- Top of a clip-on hook module. It joins the module to a drone's belly; a finger must free it without tools.
- Datum: x = 0 mid-plane; y = 0 midway between the front and rear rotors, plus to the tail; z = 0 at the soles of the drone's feet, plus up. All in mm.
- Belly floor: z 21 to 22.2. Slots 4.5 wide: at x ±8, y -9.65 to -5.85; at x ±12, y 7.85 to 11.65. One slot 5.8 wide at x 0, y 15.05 to 17.55. The module goes up, then 2 forward.
- Housing below: rim z 19.8, 33 wide, y -28 to 17.5; screw posts at (±9.6, -2.5), top z 18.2. Its slot for the hook, 5.8 wide, runs out through the tail and is 9.8 wide from y 15.3 on. Whatever moves at its tail may drop by 1.2.
- Hook pin, 1.5 across, at y 6.5, z 12.8, lies in open-topped cradles and must stay there.
- The hook's shank, 3.2 thick, swings up rearward and must stop at 92 degrees.
- Five spring pins, 2.54 apart, stand at y -17 and reach a board centred at y -18 through this part.
- Load: 5 N down at y 6.5. 10,000 a year.

The slots ask for hooks that slide under load and one catch that keeps them there. All of it is moulded into a 1.2 mm plate of PC-ABS.

Four claws, 4 mm wide, reach through the floor and lap it by about 1.65 mm once slid forward. The rear pair carries most of the load, 2.3 N a claw. Bending is worst in the claw's 1.2 mm stem: 2.3 x 1.9/(4 x 1.2²/6) = 4.6 MPa. A window under each claw lets the mould's core form it without a slide.

The catch is a barb, 1 mm high, on a tongue 5.2 mm wide, 1.8 mm thick and 16 mm long. Bending it clear would take 3 x 2,300 x 2.5 x 1/16³ = 4.2 N with a rigid root; as the root gives too, I reckon with about 3.5 N. The tongue ends in a tab with a ledge for the finger, and the tab's lower edge at z 14.8 also stops the rising hook.

Two keepers reach down to 0.15 mm above the pin. Screw cups sit on the housing's posts, and a 12.6 x 5.4 mm opening passes the spring pins.

The model, in build123d:

```python
"""Module lid."""

import functools
import math
from build123d import *

DRAFT = 1
WALL = 1.2
KEEL = 21  # underside of the belly
CLEAR = 1.9
BOSS = 3.6
PIVOT_Y, PIVOT_Z, PIN_D, PIN_L = 6.5, 12.8, 1.5, 12
MODULE_TOP = KEEL - WALL
MODULE_PLAN = [(2.5, -28), (11, -20.8), (15, -20.8), (16.5, -18), (16.5, 14), (13.5, 14), (10.5, 17.5)]
RAIL_Y = (-14, 8)
SLOT_HALF = 2.9
LATCH_TAB, LATCH_HALF, LATCH_BOTTOM = 16.3, 4.6, 14.8
LATCH_ROOT = 1.3
LATCH_WIDE = 13.3
LATCH_BARB = 17.3
LATCH_CATCH = 1
LATCH_T = 1.8  # it lets go at about 3.5 N
GRIP_HALF, GRIP_PROUD, GRIP_Z = 3, 0.9, 17.6  # the ledge on the latch tab
CLAWS = [(8, -9.5), (12, 8)]
CLAW_W = 4
CLAW_LEAD = 0.5
MODULE_SCREW, MODULE_SEAT = (9.6, -2.5), 18.2
CONTACT_Y = -17
ID_BOARD, ID_BOARD_Y = (15, 7, 0.8), CONTACT_Y - 1


def both(spots):
    """Each spot and its mirror image in x."""
    return [(side * x, *rest) for x, *rest in spots for side in (1, -1)]


def whole(half):
    """The closed outline of which half is the +x side."""
    return [*half, *[(-x, y) for x, y in reversed(half) if x]]


def outline(points, plane=Plane.XY):
    """A face through the points, looking along the plane's normal."""
    turn = sum(a[0] * b[1] - a[1] * b[0] for a, b in zip(points, [*points[1:], points[0]]))
    return plane * Face(Wire.make_polygon(points if turn > 0 else points[::-1]))


def level(z):
    return Plane.XY.offset(z)


def inset(points, by):
    """An open line of points, moved to its right by a wall."""
    ways = [(Vector(*b) - Vector(*a)).normalized() for a, b in zip(points, points[1:])]
    normals = [Vector(w.Y, -w.X) for w in ways]
    moved = [Vector(*p) + (m + n) * (by / (1 + m.dot(n))) for p, m, n in zip(points, [normals[0], *normals], [*normals, normals[-1]])]
    return [(p.X, p.Y) for p in moved]


def shrunk(points, by):
    """A closed outline, moved inward by a wall."""
    turn = sum(a[0] * b[1] - a[1] * b[0] for a, b in zip(points, [*points[1:], points[0]]))
    return inset([points[-1], *points, points[0]], -by if turn > 0 else by)[1:-1]


def stack(rows, mode=Mode.ADD, plane=Plane.XY):
    """A solid with flat sides through rows of (outline, height)."""
    rings = [[plane.from_local_coords((*at, z)) for at in points] for points, z in rows]
    sides = [[a[k - 1], a[k], b[k], b[k - 1]] for a, b in zip(rings, rings[1:]) for k in range(len(a))]
    add(Solid(Shell([Face(Wire.make_polygon(corners)) for corners in (rings[0], *sides, rings[-1])])).fix(), mode=mode)


def prism(points, z0, z1, draft=DRAFT, mode=Mode.ADD):
    """An outline at z0, drawn to z1 with draft."""
    if isinstance(points, list):
        return stack([(points, z0), (shrunk(points, abs(z1 - z0) * math.tan(math.radians(draft))), z1)], mode)
    for face in (level(z0) * points).faces():
        add(Solid.extrude_taper(face if z1 > z0 else -face, (0, 0, z1 - z0), draft) if draft else Solid.extrude(face, (0, 0, z1 - z0)), mode=mode)


def pad(x0, x1, y0, y1, z0, z1, draft=DRAFT, mode=Mode.ADD, sides=(1,)):
    """A rectangle at z0, drawn to z1 with draft."""
    for side in sides:
        prism([(side * x0, y0), (side * x1, y0), (side * x1, y1), (side * x0, y1)], z0, z1, draft, mode)


def post(spots, d, z0, z1, draft=DRAFT, mode=Mode.ADD):
    """Round posts or cores of diameter d at z1, growing with draft toward their root at z0."""
    high = abs(z1 - z0)
    feet = [Plane((x, y, z0), z_dir=(0, 0, z1 - z0)) for x, y, *_ in spots]
    add([Solid.make_cone(d / 2 + high * math.tan(math.radians(draft)), d / 2, high, foot) if draft else Solid.make_cylinder(d / 2, high, foot) for foot in feet], mode=mode)


def bore(spots, d, z0, z1):
    post(spots, d, z0, z1, 0, Mode.SUBTRACT)


@functools.cache
def make_module_lid():
    tongue, catch = SLOT_HALF - 0.3, KEEL + WALL + 0.15
    with BuildPart() as p:
        with BuildSketch(level(MODULE_TOP)):
            add(outline(whole(MODULE_PLAN)))
            add(outline(whole([(MODULE_PLAN[4][0] + 0.6, y) for y in RAIL_Y])))
            add(outline(whole([(tongue + 1.1, LATCH_ROOT), (tongue + 1.1, LATCH_WIDE - 1.1), (LATCH_HALF + 1.1, LATCH_WIDE - 1.1), (LATCH_HALF + 1.1, 20)])), mode=Mode.SUBTRACT)
            add(outline(whole([(tongue, LATCH_ROOT - 1), (tongue, LATCH_WIDE), (LATCH_HALF, LATCH_WIDE), (LATCH_HALF, LATCH_TAB + WALL)])))
            with Locations((0, ID_BOARD_Y)):
                Rectangle(ID_BOARD[0] - 2.4, ID_BOARD[1] - 1.6, mode=Mode.SUBTRACT)
            with Locations(*[(x, y - 1) for x, y in both(CLAWS)]):
                Rectangle(CLAW_W + 0.4, 2, mode=Mode.SUBTRACT)
        extrude(amount=WALL)
        pad(-tongue, tongue, LATCH_ROOT - 2.5, LATCH_TAB + 0.5, MODULE_TOP, KEEL - LATCH_T)
        pad(-LATCH_HALF, LATCH_HALF, LATCH_TAB, LATCH_TAB + WALL, MODULE_TOP, LATCH_BOTTOM, 0.5)
        grip = LATCH_TAB + WALL + GRIP_PROUD
        extrude(outline([(LATCH_TAB + 0.5, GRIP_Z), (grip, GRIP_Z), (grip, GRIP_Z - 0.9), (LATCH_TAB + 0.5, GRIP_Z - 2.3)], Plane.YZ), amount=GRIP_HALF, both=True)
        # barb, claws, pin keepers and screw cups
        extrude(outline([(LATCH_BARB - 2, KEEL), (LATCH_BARB - 0.5, KEEL + LATCH_CATCH), (LATCH_BARB, KEEL + LATCH_CATCH), (LATCH_BARB, KEEL)], Plane.YZ), amount=tongue - 0.2, both=True)
        for x, y in both(CLAWS):
            claw = [(y, KEEL), (y, catch), (y - 1.3, catch), (y - 1.8, catch + 0.3), (y - 1.8, catch + 1.1), (y + 1.2, catch + 1.1), (y + 1.3, KEEL)]
            hook = extrude(outline(claw, Plane.YZ.offset(x)), amount=CLAW_W / 2, both=True)
            chamfer(p.faces().sort_by_distance(hook.faces().sort_by(Axis.Z)[-1].center())[0].edges(), CLAW_LEAD)
        pad(tongue + 1.5, PIN_L / 2 - 0.1, PIVOT_Y - 0.65, PIVOT_Y + 0.65, MODULE_TOP, PIVOT_Z + PIN_D / 2 + 0.15, sides=(1, -1))
        post(both([MODULE_SCREW]), BOSS + 1.8, MODULE_TOP, MODULE_SEAT)
        post(both([MODULE_SCREW]), BOSS - 0.2, KEEL + 1, MODULE_SEAT + 1.1, mode=Mode.SUBTRACT)
        bore(both([MODULE_SCREW]), CLEAR, MODULE_SEAT, KEEL)
    return p.part


result = make_module_lid()
```
